This plate carries the spindle that turns a scaffold post during welding, and slides along the post to set its length; six are needed a year. Datum is the spindle's axis and the post's end, with y running back from it: the bearing housing's flat is 75 mm below the axis, with M10 screws at x ±18, y 55 and 125; the gearbox's underside is 72 mm below, held through rubber bushes for 18 mm holes in 10 mm plate at x ±50, y 212.5 and 297.5. Underneath are four rail carriages centred at x ±105, y 74 and 340, each with M5 threads 8 mm deep at ±16 across and ±18 along, and a screw nut with two M6 screws at x ±20, y 360, whose axis is 100 mm below the spindle's. The post is clamped with 1.9 kN along the axis.

One flat plate ties everything together, 260 x 360 mm, just enough to cover the carriages and the nut's screws.

The clamping force acts about 80 mm above the plate's middle and bends it with 150 N m. At the housing's rear screws 238 mm of width remains. At 10 mm thick that gives 3,970 mm³ and 38 N/mm², which is low for S235. The bushes also want 10 mm, and an M5 x 16 screw then reaches 6 mm into a carriage.

The holes follow how each part is fitted. Carriages and housing get clearance holes of 5.5 and 11 mm. The nut's screws come from below, so the plate is tapped M6 for them. The bushes sit in 18 mm holes and hold the gearbox 3 mm clear, so they take its torque without forcing the spindle.

The outline is laser cut and the threads are tapped in a jig.

The part in OpenSCAD (millimetres):

```openscad
// Headstock plate. Its underside is on z = 0, 85 mm below the spindle's axis; y runs from the post's end into the post, so the brief's distances back are negative here.

$fn = 96;
eps = 0.01;

CARRIAGE_HOLES = [for (u = [-18, 18], v = [-16, 16]) [u, v]];
PLATE_T = 10;
HOUSING_BOLTS = [for (u = [-18, 18], v = [-125, -55]) [u, v]];
GEAR_Y = -255;
GEAR_BUSH_D = 18;
GEAR_BOLTS = [for (u = [-50, 50], v = [-42.5, 42.5]) [u, v]];
SLIDE_W = 260;
SLIDE_PLATE_Y = [-380, -20];
SLIDE_CARRIAGES = [for (u = [-105, 105], v = [-340, -74]) [u, v]];
NUT_Y = [-380, -340];
NUT_SCREWS = 40;

function middle(pair) = (pair[0] + pair[1]) / 2;

function span(pair) = pair[1] - pair[0];

SLIDE_SCREWS = [for (c = SLIDE_CARRIAGES, h = CARRIAGE_HOLES) [c[0] + h[1], c[1] + h[0]]];
NUT_HOLES = [for (side = [-1, 1]) [side * NUT_SCREWS / 2, middle(NUT_Y)]];

// Round holes through the plate.
module holes(d, points) {
    for (p = points)
        translate([p[0], p[1], -eps])
            cylinder(d = d, h = PLATE_T + 2 * eps);
}

difference() {
    translate([0, middle(SLIDE_PLATE_Y), 0])
        linear_extrude(PLATE_T)
            offset(r = 8) offset(delta = -8)
                square([SLIDE_W, span(SLIDE_PLATE_Y)], center = true);
    holes(5.5, SLIDE_SCREWS);
    holes(6, NUT_HOLES);
    holes(11, HOUSING_BOLTS);
    holes(GEAR_BUSH_D, [for (p = GEAR_BOLTS) [p[0], GEAR_Y + p[1]]]);
}
```
